- Joins a servo motor to the long shaft that spins a robot's tool flange. The shaft arrives blind when the wrist is pushed on, and must leave again the same way.
- Distances from the motor's face: the motor shaft is 19 mm across, ends at 40, and has a 6 mm key. A 3.5 mm spigot surrounds its root, where a 25 mm shoulder stands out to 4.5.
- The driven shaft ends at 41 and is splined back to 62: module 1, 15 teeth, 17 mm over the tips, with a 9 mm pointed end.
- Both turn inside another pulley's 34 mm bore, which runs from 19 to 72 and turns at its own speed. That pulley's tube, through which the driven shaft comes, ends at 64.
- 9 N m rated, 22.5 peak, to 4,000 rpm, reversing all day.
- 60 a year.

Blind assembly decides the front end: it must catch a shaft that nobody can see. The splined bore therefore opens in a funnel 20.5 mm wide, narrowing over 5 mm, which guides the shaft's point in.

The body is a plain C45 cylinder, 30 mm across, so it clears the pulley round it by 2 mm. It runs from 5 to 62 mm off the motor's face. The spline is broached 18 mm long. At peak torque each of 15 teeth carries 22.5 / 0.0075 / 15 = 200 N; over the 7 mm of full teeth that is under 20 MPa.

The motor's end is bored 19.02 mm with a keyway. An undercut of 26 mm between the two bores is there for the slotting tool to run out into, and leaves a 2 mm wall. The keyway's corners lie 12.66 mm from the axis, so the undercut clears them by 0.34 mm. One of 25 mm would be 0.16 mm too shallow, and the tool's corners would end their stroke in metal.

An M5 set screw, a quarter turn from the key, stops the coupling creeping. It sits outside the pulley's bore, and is tightened on the bench before the motor goes in.

CAD program (CadQuery, mm):

```python
"""Coupling. The motor's face lies at z = 162, and its shaft points down, toward the funnel at z = 100."""

import math
import cadquery as cq

O = (0, 0)
BREAK = 0.4  # chamfer on turned edges

START, END = 100, 157
OUTSIDE = 30 / 2
MOTOR_SHAFT = 19
MOTOR_BORE = (MOTOR_SHAFT + 0.02) / 2
KEY_WIDTH, KEY_RISE = 6, 2.8  # rise in the hub
PULLEY_SCREW = 151.5
SPLINE_MODULE, SPLINE_TEETH = 1, 15
SPLINE_BORE, SPLINE_END = 13.5 / 2, 118
FUNNEL_HEIGHT, FUNNEL_LENGTH = 3.5, 5
UNDERCUT_D, UNDERCUT_WIDTH = 26, 5  # the motor's keyway runs out into it


def polar(r, angle, centre=O):
    return centre[0] + r * math.cos(math.radians(angle)), centre[1] + r * math.sin(math.radians(angle))


def turned_by(points, angle):
    return [polar(math.hypot(x, y), angle + math.degrees(math.atan2(y, x))) for x, y in points]


def spline_outline(module, teeth):
    """The broached hole for a hobbed spline. Its straight flanks lie along the teeth at the pitch circle, with the backlash between."""
    half = 90 / teeth
    flank = [polar(reach * module, half - 20, polar(module * teeth / 2, half)) for reach in (-1, 1.2)]
    return [p for k in range(teeth) for p in turned_by([(a, -b) for a, b in flank] + flank[::-1], 360 * k / teeth)]


# (r, z) along the outside, then back down the bore
profile = [
    (OUTSIDE - BREAK, START),
    (OUTSIDE, START + BREAK),
    (OUTSIDE, END - BREAK),
    (OUTSIDE - BREAK, END),
    (MOTOR_BORE + BREAK, END),
    (MOTOR_BORE, END - BREAK),
    (MOTOR_BORE, SPLINE_END),
    (SPLINE_BORE + BREAK, SPLINE_END),
    (SPLINE_BORE, SPLINE_END - BREAK),
    (SPLINE_BORE, START + FUNNEL_LENGTH),
    (SPLINE_BORE + FUNNEL_HEIGHT, START),
]
coupling = cq.Workplane("XZ").polyline(profile).close().revolve(360, (0, 0), (0, 1))

undercut = (
    cq.Workplane("XY", origin=(0, 0, SPLINE_END))
    .circle(UNDERCUT_D / 2)
    .extrude(UNDERCUT_WIDTH)
)

# Through the first step of the bore
spline_hole = (
    cq.Workplane("XY", origin=(0, 0, START))
    .polyline(spline_outline(SPLINE_MODULE, SPLINE_TEETH))
    .close()
    .extrude(SPLINE_END - START)
)

# The groove in the hub, toward x
keyway = cq.Workplane("XY", origin=(0, 0, SPLINE_END)).box(
    MOTOR_SHAFT / 2 + KEY_RISE,
    KEY_WIDTH,
    END - SPLINE_END,
    centered=(False, True, False),
)

# The set screw's hole, through the wall on the -Y side
screw_hole = (
    cq.Workplane("XZ", origin=(0, -8, 0))
    .center(0, PULLEY_SCREW)
    .circle(5 / 2)
    .extrude(7.5)
)

result = coupling.cut(undercut).cut(spline_hole).cut(keyway).cut(screw_hole)
```
